This lid closes the chamber behind an actuator's motor and holds its only electrical socket. The datum is the chamber's end face and axis: 86 mm outside, 72 mm bore, four M3 threads on a 79 mm circle. The socket has an M20 x 1.5 neck, 9 mm long, with a 4 mm nut behind the lid. An M2.5 x 8 screw, 12.5 mm from the centre, must stop the socket from turning; its head seats 5.5 mm above the lid. Plugs inside come to within 6.9 mm of the datum, and their leads, which stay within 32 mm of the axis, to 0.5 mm. Protection is IP40, and people pull the plug by hand. 400 a year.

The socket sets the thickness. A plate of 3 mm leaves 2 mm of its neck beyond the nut, and takes the last 2.5 mm of the M2.5 screw in a thread of its own, so that screw needs no nut inside.

The plate is 86 mm across, flush with the housing. A spigot of 71.8 mm centres it in the bore with 0.2 mm of play and covers the joint against dust. The spigot is a ring, open to 66 mm and only 3 mm deep, so it stays clear of the plugs and leads.

The socket's hole is 20.3 mm, and four 3.4 mm holes take the M3 screws. Everything but the screw holes is round about one axis, so the cap is turned from 6061 bar, drilled in a jig and anodised black.

The model, in build123d:

```python
"""Motor cap."""

import math
from build123d import *

LEAD_IN = 0.5
CLEAR = {3: 3.4, 4: 4.5, 5: 5.5, 6: 6.6}
LID_T = 3
FINS_D = 86
LID_PCD = 79
LID_SPIGOT_D = 71.8
LID_SPIGOT_BORE = 66
LID_SPIGOT = 3
SOCKET_SCREW_R = 12.5
SOCKET_SCREW_TURN = 135
SOCKET_SCREW_AT = tuple(SOCKET_SCREW_R * f(math.radians(SOCKET_SCREW_TURN)) for f in (math.cos, math.sin))
SOCKET_HOLE = 20.3
UP = (Align.CENTER, Align.CENTER, Align.MIN)


def ring_of(pcd, count=4):
    return [(pcd / 2 * math.cos(2 * math.pi * k / count), pcd / 2 * math.sin(2 * math.pi * k / count)) for k in range(count)]


def rims(part, d, *levels):
    """The full circles of that diameter at these heights."""
    circles = part.edges().filter_by(GeomType.CIRCLE).filter_by(lambda e: e.is_closed)
    return [e for e in circles if abs(2 * e.radius - d) < 1e-4 and any(abs(e.arc_center.Z - z) < 1e-4 and abs(e.center().Z - z) < 1e-4 for z in levels)]


with BuildPart() as lid:
    Cylinder(FINS_D / 2, LID_T, align=UP)
    with BuildSketch():
        Circle(LID_SPIGOT_D / 2)
        Circle(LID_SPIGOT_BORE / 2, mode=Mode.SUBTRACT)
    extrude(amount=-LID_SPIGOT)
    chamfer(rims(lid, FINS_D, LID_T) + rims(lid, LID_SPIGOT_D, -LID_SPIGOT), LEAD_IN)
    Hole(SOCKET_HOLE / 2)
    with Locations(SOCKET_SCREW_AT):  # this screw keeps the socket from turning
        Hole(2.5 / 2)
    with Locations(ring_of(LID_PCD)):
        Hole(CLEAR[3] / 2)

result = lid.part
```
